- Job: carry 18 loops of cable, 5 to 13 mm thick, under a transfer cart. The loops roll back and forth on it when the control drawer is pulled out 650 mm.
- Fixing: two frame flanges, undersides 60 mm above the floor, with a clear gap of 1,034 mm between them. Each has two threaded M6 holes, 200 mm either side of the centre line and 30 mm in from the edge of the gap.
- A cable clamp, 430 mm wide, sits on it 98 mm behind the middle of the gap. Its three M6 screws come from below, at 0 and ±200 mm.
- Room: nothing may hang lower than 50 mm above the floor, screw heads included. Motors leave 660 mm of width.
- Dust and grit from the floor. 60 a year.

Floor clearance rules this part. Only 10 mm lies between the flanges and the lowest permitted point, so the tray has to be thin sheet fixed flat under them. At 3 mm its underside is 57 mm up, and button heads of 3.3 mm still clear the limit.

One piece of S235 is laser-cut and its two long sides are bent up 40 mm to keep the loops in. The sides also stiffen the long span. They are 1,010 mm long, 12 mm short of each flange, so they rise through the gap, while the floor runs on as a 60 mm tongue under each flange.

The tray is 480 mm wide, enough for the 430 mm clamp. The clamp's three holes are 7.1 mm for M6. At the flanges, holes of that size would take up only 1.1 mm of error over the 1,094 mm between the two rows of threads, and a welded frame can be 3 mm out. The four flange holes are therefore 10 mm, which takes up 4 mm, with washers 18 mm wide and 1.6 mm thick under the heads, which still stay 52.1 mm above the floor. It's painted after bending.

The model, in build123d:

```python
"""Cable tray. The origin is in the middle of the gap, on the tray's underside, 57 mm above the floor; y runs to the rear."""

from build123d import *

SIDES = (-1, 1)
STANDING = (Align.CENTER, Align.CENTER, Align.MIN)
HANGING = (Align.CENTER, Align.CENTER, Align.MAX)
CLEAR = {3: 3.4, 4: 4.5, 5: 5.5, 6: 6.6, 8: 9, 10: 11, 12: 13.5, 16: 17.5, 20: 22}
PLATE = 14
COVER_T, SEAM = 3, 1
WHEELBASE = 2800
DRIVE_Y = -WHEELBASE / 2
FLANGE_W = 150
FLANGE_LAND = 12
BAY = 620
CABLE_TRAY_W, CABLE_TRAY_H, CABLE_TRAY_LAP, CABLE_TRAY_SCREW_X = 480, 40, 60, 200
CABLE_CLAMP_Y = -1020
CABLE_CLAMP_SCREWS_X = (-200, 0, 200)
FRONT_BEAM_Y, DRIVE_BEAM_Y = DRIVE_Y - BAY / 2, DRIVE_Y + BAY / 2
BATTERY_BEAM_Y = -DRIVE_BEAM_Y - BAY
FLANGE_SHIFT = (FLANGE_W - PLATE) / 2 - FLANGE_LAND  # the rear flange's middle lies this far forward of its beam's
BATTERY_FLANGE_Y = BATTERY_BEAM_Y + FLANGE_SHIFT
CABLE_TRAY_Y, CABLE_TRAY_SPAN = (FRONT_BEAM_Y - BATTERY_FLANGE_Y) / 2, -FRONT_BEAM_Y - BATTERY_FLANGE_Y - FLANGE_W


def four(x, y):
    return [(i * x, j * y) for i in SIDES for j in SIDES]


def drill(places, d, depth):
    with Locations(*places):
        Cylinder(d / 2, depth, align=HANGING, mode=Mode.SUBTRACT)


def at_height(places, z):
    return [(x, y, z) for x, y in places]


def bent_section(plane, outside, thickness, radius):
    """A strip bent round the corners of a line that turns left; the metal lies to its left."""
    points = [Vector(p) for p in outside]
    lefts = [Vector(0, 0, 1).cross(b - a).normalized() for a, b in zip(points, points[1:])]
    mitres = [lefts[0], *((a + b) / (1 + a.dot(b)) for a, b in zip(lefts, lefts[1:])), lefts[-1]]
    inside = [p + m * thickness for p, m in zip(points, mitres)]
    with BuildSketch(plane) as section:
        Polygon(*points, *inside[::-1], align=None)
        for corners, r in ((points, radius + thickness), (inside, radius)):
            fillet([v for v in section.vertices() for c in corners[1:-1] if (Vector(v) - c).length < 0.001], r)
    return section.sketch


CABLE_TRAY_HOLES = four(CABLE_TRAY_SCREW_X, (CABLE_TRAY_SPAN + CABLE_TRAY_LAP) / 2)
CABLE_CLAMP_HOLES = [(x, CABLE_CLAMP_Y - CABLE_TRAY_Y) for x in CABLE_CLAMP_SCREWS_X]
CABLE_TRAY_SIDE, CABLE_TRAY_L = CABLE_TRAY_SPAN - 2 * FLANGE_LAND, CABLE_TRAY_SPAN + 2 * CABLE_TRAY_LAP
CABLE_TRAY_HOLE, CABLE_CLAMP_HOLE = 10, CLEAR[6] + SEAM / 2  # wide at the flanges, under washers, to take up the welded frame's error

half = CABLE_TRAY_W / 2
with BuildPart() as part:
    extrude(bent_section(Plane.XZ, [(-half, CABLE_TRAY_H), (-half, 0), (half, 0), (half, CABLE_TRAY_H)], COVER_T, COVER_T), CABLE_TRAY_SIDE / 2, both=True)
    Box(CABLE_TRAY_W - 4 * COVER_T, CABLE_TRAY_L, COVER_T, align=STANDING)
    drill(at_height(CABLE_TRAY_HOLES, COVER_T), CABLE_TRAY_HOLE, COVER_T)
    drill(at_height(CABLE_CLAMP_HOLES, COVER_T), CABLE_CLAMP_HOLE, COVER_T)

result = part.part
```
